A screwdriving spindle rides on two guide blocks along one rail. Design the plate that joins the blocks to the spindle's upright.

Datum: the upright's front face, the rail's centreline, the blocks' top.
- Blocks 68 mm wide and 59 mm long, centred 24 and 84 mm forward; M5 threads 60 mm across, 29 mm along. Their sides must line up.
- The upright is held by two M5 screws 9 mm, and two 5 mm dowels 20 mm, either side of centre, all 6 mm up. It brings 26 N m of tipping.
- Two ribs, 16 mm wide, stand on the plate 23 mm either side, 74 mm long, each with an M5 screw 63 mm forward.
- A switch target: M3 screws 49 and 59 mm forward, 6 mm up, on the far side.
- A 12 mm bumper, centred 6 mm up, stops the front.
- A ball nut passes 16 mm up.
- 12 a year.

The plate turns the upright's 26 N m into a pair of forces on the blocks: 26 / 0.060 = about 430 N up and down. Flatness and alignment matter more than strength, so it is milled from 6061.

It measures 114 x 72 x 12 mm. The length carries the front face 0.5 mm past the second block, and the 12 mm thickness gives the bumper a full face. It also leaves 4 mm under the ball nut.

A lip 2 mm wide and 2 mm deep runs along the far underside. Both blocks are pushed against it, which lines them up. The eight block screws sit in counterbores 5.4 mm deep, because the ribs stand over some of their heads.

The rear face has two M5 threads, 12 mm deep, and two dowel holes. The dowels place the upright and the screws only clamp it. The rib threads go right through.

The model, in FreeCAD:

```python
"""Carriage plate."""

import math
import FreeCAD as App
import Part
from FreeCAD import Vector

PITCH = {3: 0.5, 4: 0.7, 5: 0.8, 6: 1}
CLEARANCE = {3: 3.4, 4: 4.5, 5: 5.5, 6: 6.6, 8: 9}
COUNTERBORE = {3: (6, 3.4), 5: (9.5, 5.4), 6: (11, 6.5), 8: (14, 8.5)}  # diameter, depth
DOWEL = 5
DOWEL_L = 16
PRESS = -0.02
LEAD_IN = 0.5
POINT = math.tan(math.radians(31)) / 2  # length of a 118 degree drill point, per mm of diameter


def both_sides(xs, *ys):
    return [(x, side * y) for x in xs for y in ys for side in (-1, 1)]


def across(y, *zs):
    return [(side * y, z) for z in zs for side in (-1, 1)]


BLOCK_W = 68
BLOCK_H = 21
BLOCK_HOLES = (29, 60)
SEAT_DEPTH = 1
UPPER_BLOCKS = [(304, 0), (364, 0)]


def block_holes(centres):
    return [(x + u * BLOCK_HOLES[0] / 2, y + v * BLOCK_HOLES[1] / 2) for x, y in centres for u in (-1, 1) for v in (-1, 1)]


BASE_T = 12
TABLE_T = 16
TABLE_AT = Vector(198, 0, BASE_T - SEAT_DEPTH + BLOCK_H)
TABLE_TOP_Z = TABLE_AT.z + TABLE_T
BED_W = 72
BED_T = 12
RISER_H = 36
BED_AT = Vector(28, 0, TABLE_TOP_Z + RISER_H)
BED_TOP_Z = BED_AT.z + BED_T
CARRIAGE_L = 114
CARRIAGE_T = 12
CARRIAGE_LIP = 2
CARRIAGE_AT = Vector(280, 0, BED_TOP_Z - SEAT_DEPTH + BLOCK_H)
UPRIGHT_SCREWS, UPRIGHT_DOWELS = across(9, CARRIAGE_AT.z + CARRIAGE_T / 2), across(20, CARRIAGE_AT.z + CARRIAGE_T / 2)
RIB_Y = 23
RIB_SCREW_X = 343
FLAG_HOLES = 10
CARRIAGE_FLAG_AT = Vector(334, BED_W / 2, CARRIAGE_AT.z + CARRIAGE_T / 2)


def facing(way, level, pattern, origin):
    """Places on a face that looks along way and lies at level; the pattern is taken from origin."""
    k = "XYZ".index(way[1])
    u, v = (n for i, n in enumerate(origin) if i != k)
    normal = [float(way[0] + "1") if i == k else 0 for i in range(3)]
    rotation = App.Rotation(Vector(0, 0, 1), Vector(*normal))
    return [App.Placement(Vector(*([a - u, b - v][:k] + [level] + [a - u, b - v][k:])), rotation) for a, b in pattern]


def round_tool(*corners):
    """A hole from its mouth down, by (diameter, depth) corners."""
    down = Vector(0, 0, -1)
    sections = []
    for (d1, top), (d2, bottom) in zip(corners, corners[1:]):
        if bottom == top:
            continue
        if d1 == d2:
            sections.append(Part.makeCylinder(d1 / 2, bottom - top, Vector(0, 0, -top), down))
        else:
            sections.append(Part.makeCone(d1 / 2, d2 / 2, bottom - top, Vector(0, 0, -top), down))
    tool = sections[0]
    for section in sections[1:]:
        tool = tool.fuse(section)
    return tool


def plain(d, depth):
    return round_tool((d, 0), (d, depth))


def tapped(d, depth):
    pitch = PITCH[d]
    core, pilot = d - pitch, depth + 2.5 * pitch
    return round_tool((d, 0), (d, depth), (core, depth), (core, pilot), (0, pilot + POINT * core))


def counterbored(d, through):
    wide, sink = COUNTERBORE[d]
    return round_tool((wide, 0), (wide, sink), (CLEARANCE[d], sink), (CLEARANCE[d], through))


def dowel_hole(d, depth=DOWEL_L / 2 + 1):
    pilot = round(d - 0.2, 1)
    return round_tool((d + 2 * LEAD_IN, 0), (d, LEAD_IN), (d, depth), (pilot, depth), (pilot, depth + 1), (0, depth + 1 + POINT * pilot))


def holes(shape, tool, way, level, pattern, origin):
    return shape.cut([tool.transformed(place.toMatrix()) for place in facing(way, level, pattern, origin)])


def flag_screws(at):
    return [(at.x + side * FLAG_HOLES / 2, at.z) for side in (-1, 1)]


plate = Part.makeBox(CARRIAGE_L, BED_W, CARRIAGE_T, Vector(0, -BED_W / 2, 0))
# reference edge of the blocks
lip = Part.makeBox(CARRIAGE_L, (BED_W - BLOCK_W) / 2, CARRIAGE_LIP, Vector(0, BLOCK_W / 2, -CARRIAGE_LIP))
plate = plate.fuse(lip).removeSplitter()
plate = holes(plate, counterbored(5, CARRIAGE_T), "+Z", CARRIAGE_T, block_holes(UPPER_BLOCKS), CARRIAGE_AT)
plate = holes(plate, plain(5, CARRIAGE_T), "+Z", CARRIAGE_T, both_sides((RIB_SCREW_X,), RIB_Y), CARRIAGE_AT)
plate = holes(plate, tapped(5, 12), "-X", 0, UPRIGHT_SCREWS, CARRIAGE_AT)
plate = holes(plate, dowel_hole(DOWEL + PRESS), "-X", 0, UPRIGHT_DOWELS, CARRIAGE_AT)
plate = holes(plate, tapped(3, 7.5), "+Y", BED_W / 2, flag_screws(CARRIAGE_FLAG_AT), CARRIAGE_AT)

result = plate
Part.show(result)
```
